Two of these, side by side, join a sliding guide inside a pole to the tail of a swinging pruner blade.

- Pins: 6 mm at the guide and 5.98 mm at the blade, 80 mm apart. The links must turn freely on both.
- Sideways: the pair's inner faces stand 5.4 mm apart, in a guide window 10.8 mm wide and 16.4 mm high.
- Path: the guide pin stays on the pole's axis. The blade's pin swings at 60.7 mm radius about a bolt 51 mm above the axis, from 33° behind straight down to 24° ahead.
- The pole's bore is 22.6 mm and ends in a 3 mm thick lip of 23 mm bore, whose front is 45 mm behind that bolt.
- Load on the pair: 4.2 kN pull, 6.3 kN overload, 2.1 kN push.
- Exposed to rain and sap; 40,000 a year.

Flat strip is enough, since the load runs straight from pin to pin. I pierce and blank the link from 2.5 mm C45, then harden and zinc plate it. The pair is then 10.4 mm wide, inside the 10.8 mm window.

The eyes are 11.5 mm high round 6.1 mm holes. Each link takes 2.1 kN, which is 156 MPa across the eye and 233 MPa at the overload. The webs beside the holes are 2.7 mm, just over the strip's thickness, so they pierce cleanly.

Between the eyes the link narrows to 9 mm. As the blade's pin dips, the link's centre passes the lip about 5 mm below the axis. At 9 mm high it clears by 0.7 mm; the full 11.5 mm would strike. The waist still bears 3.8 kN in sideways buckling, 7.6 kN for the pair.

The part in FreeCAD (millimetres):

```python
"""Link."""

import FreeCAD as App
import Part
from FreeCAD import Vector

PIN_HOLE_D = 6.1
LINK_H, LINK_R = 11.5, 4.5
LINK_L = 80
LINK_T = 2.5
LINK_WAIST = 9
LINK_EYE_L = 13
LINK_END = [(-LINK_L / 2 - LINK_H / 2, LINK_H / 2), (LINK_EYE_L - LINK_L / 2, LINK_H / 2), (LINK_EYE_L + 8 - LINK_L / 2, LINK_WAIST / 2)]
LINK_SIDE = LINK_END + [(-x, y) for x, y in LINK_END[::-1]]
LINK = [(-x, y) for x, y in LINK_SIDE] + [(x, -y) for x, y in LINK_SIDE]


def upright_edges(shape):
    return [e for e in shape.Edges if abs(e.tangentAt(e.FirstParameter).z) > 0.99]


outline = Part.makePolygon([Vector(x, y, 0) for x, y in LINK + LINK[:1]])
link = Part.Face(outline).extrude(Vector(0, 0, LINK_T))
link = link.makeFillet(10, [e for e in upright_edges(link) if abs(e.Vertexes[0].X) < LINK_L / 2])
link = link.makeFillet(LINK_R, [e for e in upright_edges(link) if abs(e.Vertexes[0].X) > LINK_L / 2])
for x in (-LINK_L / 2, LINK_L / 2):
    link = link.cut(Part.makeCylinder(PIN_HOLE_D / 2, LINK_T, Vector(x, 0, 0)))

result = link
Part.show(result)
```
